- Holds the forearm's roll servo under the left elbow, from one side only.
- Datum: roll axis, at the servo's mounting face; x outboard, y to the rear.
- Servo above: pilot 52 mm across, 3 mm high; eight M4 threads on a 70 mm circle, first at 22.5°. Its output reaches 9 mm down.
- Elbow cheek: upright aluminium plate, x 45.5 to 57.5, 75 mm wide, ending at the datum face. M4 threads at x 51.5, y ±9 and ±25.
- Plastic housing above: x −42.5 to 45.5, y ±41, its inboard corners cut from x −30, y ±41 to x −42.5, y ±35; screw pilots for 3 mm at x −31.5, y ±32.
- A stop lug on the forearm sweeps radii 31 to 38 mm, 5.6 mm below the datum. It must strike the front two servo screws and nothing else.
- Bending: 19 N m in any direction.
- 120 a year.

This is a cantilever whose thickness is capped by the lug at 5.6 mm. I make it 5 mm thick and choose S355, three times as stiff as aluminium in the same space. It is laser-cut flat.

A tongue 64 mm wide runs out under the cheek, where four countersunk M4 screws hold it. At its root the modulus is 64 × 5² / 6 = 267 mm³, so 19 N m gives about 71 MPa, a fifth of yield.

The heads below must stay out of the lug's way, so six of the servo's screws are flush. The front two sit in plain holes and their heads are the stops. A 52.3 mm hole takes the pilot with room for the coat.

Elsewhere the outline follows the plastic housing 0.2 mm inside its sides, and two 3.4 mm holes let screws up into it.

The part in CadQuery (millimetres):

```python
"""Elbow foot left. The origin is on the elbow's axis, straight above the brief's datum, which lies at z = -117.3."""

import math
import cadquery as cq

J4_TO_J5 = 126.3
CLEAR = {2: 2.4, 2.5: 2.9, 3: 3.4, 4: 4.5, 5: 5.5, 6: 6.6, 8: 9}
SUNK_HEAD = 2.24  # ISO 10642: head across, by thread diameter
MEDIUM = {"boss": 9, "pilot": 52, "case_pcd": 70}  # the roll servo
PILOT_PLAY = 0.3
BRACKET_T = 5
ARM_W = 84
ARM_T = 1.5
ARM_IN = ARM_W / 2 - ARM_T
SEAT_T = 4
J4_FACE = ARM_IN - SEAT_T
CHEEK_X = J4_FACE + MEDIUM["boss"]
CHEEK_T = 12
HEEL_W, HEEL_SCREWS = 64, [(CHEEK_X + CHEEK_T / 2, y) for y in (-25, -9, 9, 25)]
J5_FACE = MEDIUM["boss"] - J4_TO_J5
BLOCK_BOTTOM = J5_FACE - BRACKET_T
BLOCK_HALF = 41
BLOCK_END = -42.5
BLOCK_CORNER = -30
CORE_FOOT_SCREWS = [(-31.5, y) for y in (-32, 32)]


def polar(r, angle):
    return r * math.cos(math.radians(angle)), r * math.sin(math.radians(angle))


def ring(pcd, count, start=0):
    return [polar(pcd / 2, start + k * 360 / count) for k in range(count)]


CASE_HOLES = ring(MEDIUM["case_pcd"], 8, 22.5)
STOP_SCREWS = [(x, y) for x, y in CASE_HOLES if y < -0.4 * MEDIUM["case_pcd"]]
FLUSH_SCREWS = [p for p in CASE_HOLES if p not in STOP_SCREWS]


def block_plan(x, half):
    return [(x, -half), (x, half), (BLOCK_CORNER, half), (BLOCK_END, half - 6), (BLOCK_END, 6 - half), (BLOCK_CORNER, -half)]


block = (
    cq.Workplane("XY", origin=(0, 0, BLOCK_BOTTOM))
    .polyline(block_plan(CHEEK_X - 0.3, BLOCK_HALF - 0.2))
    .close()
    .extrude(BRACKET_T)
    .edges("|Z and <X")
    .fillet(2)
)
heel = (
    cq.Workplane("XY", origin=(0, 0, BLOCK_BOTTOM))
    .box(CHEEK_X + CHEEK_T, HEEL_W, BRACKET_T, centered=(False, True, False))
    .edges("|Z")
    .fillet(1)
)
foot = block.union(heel)

# Seat for the roll servo's case. Six screws lie flush; the heads of the front two are the joint's stops.
top = cq.Workplane("XY", origin=(0, 0, J5_FACE))
foot = foot.copyWorkplane(top).hole(MEDIUM["pilot"] + PILOT_PLAY)
foot = foot.copyWorkplane(top).pushPoints(STOP_SCREWS).hole(CLEAR[4])
foot = foot.copyWorkplane(top).pushPoints(CORE_FOOT_SCREWS).hole(CLEAR[3])

# The sunk heads go in from below, where y runs the other way.
below = cq.Workplane(cq.Plane(origin=(0, 0, BLOCK_BOTTOM), xDir=(1, 0, 0), normal=(0, 0, -1)))
foot = (
    foot.copyWorkplane(below)
    .pushPoints([(x, -y) for x, y in FLUSH_SCREWS + HEEL_SCREWS])
    .cskHole(CLEAR[4], SUNK_HEAD * 4, 90)
)

result = foot
```
